One character display has to sit behind a slot in a 3 mm wooden wall of our drink machine, and the wall must show no screws. Design the mount.

Everything is centred on the slot, which is 80 mm wide and 26 mm high; depth counts inward from the wall's inner face. The display's metal frame is 71.3 x 24.3 mm and should start level with that face. It stands 7.6 mm proud of its circuit board, which is 80 x 36 mm and has four holes for M2 screws on 75 x 31 mm. The screws are 6 mm long and the board is 1.6 mm thick. The wall is flat and free for 55 mm to each side and 25 mm above and below.

The only loads are the display's 38 g and the push of a plug. The display must be replaceable.

The slot is wider than the display's frame, so the mount must also close the gaps beside it. A 96 x 44 mm plate does both: it laps the slot by 8 mm at the sides and 9 mm above and below, which is the glue face, and its 71.9 x 24.9 mm window leaves 0.3 mm round the frame.

Four posts, 7 mm across, stand 7.6 mm from the wall, so the board rests on them just as the frame comes level with the wall's inner face. Each has a 3 mm hole for a melted-in M2 insert, since threads cut in plastic would wear when displays are changed. The holes are 5.5 mm deep: the screws reach 4.4 mm, and 2.1 mm of plastic still closes the glue side.

Plate and posts print flat in black PETG without supports, which suits a single piece.

The part in OpenSCAD (millimetres):

```openscad
// Display holder.

$fn = 96;

T = 3;
LCD_HOLES = [75, 31];
LCD_FRAME = [71.3, 24.3];
LCD_FRONT = 7.6;
HOLDER_W = 96;
HOLDER_H = 44;
HOLDER_T = 2.1;
HOLDER_POST_D = 7;
eps = 0.01;

module at_lcd_holes() {
    for (x = [-1, 1], y = [-1, 1])
        translate([x * LCD_HOLES[0] / 2, y * LCD_HOLES[1] / 2, 0])
            children();
}

module holder() {
    difference() {
        union() {
            linear_extrude(HOLDER_T)
                offset(r = T)
                    square([HOLDER_W - 2 * T, HOLDER_H - 2 * T], center = true);
            at_lcd_holes()
                cylinder(d = HOLDER_POST_D, h = LCD_FRONT);
        }

        // heat-set insert M2
        at_lcd_holes()
            translate([0, 0, LCD_FRONT - 5.5])
                cylinder(r = 1.5, h = 5.5 + eps);

        translate([0, 0, -eps])
            linear_extrude(LCD_FRONT + 2 * eps)
                square([LCD_FRAME[0] + 0.6, LCD_FRAME[1] + 0.6], center = true);
    }
}

holder();
```
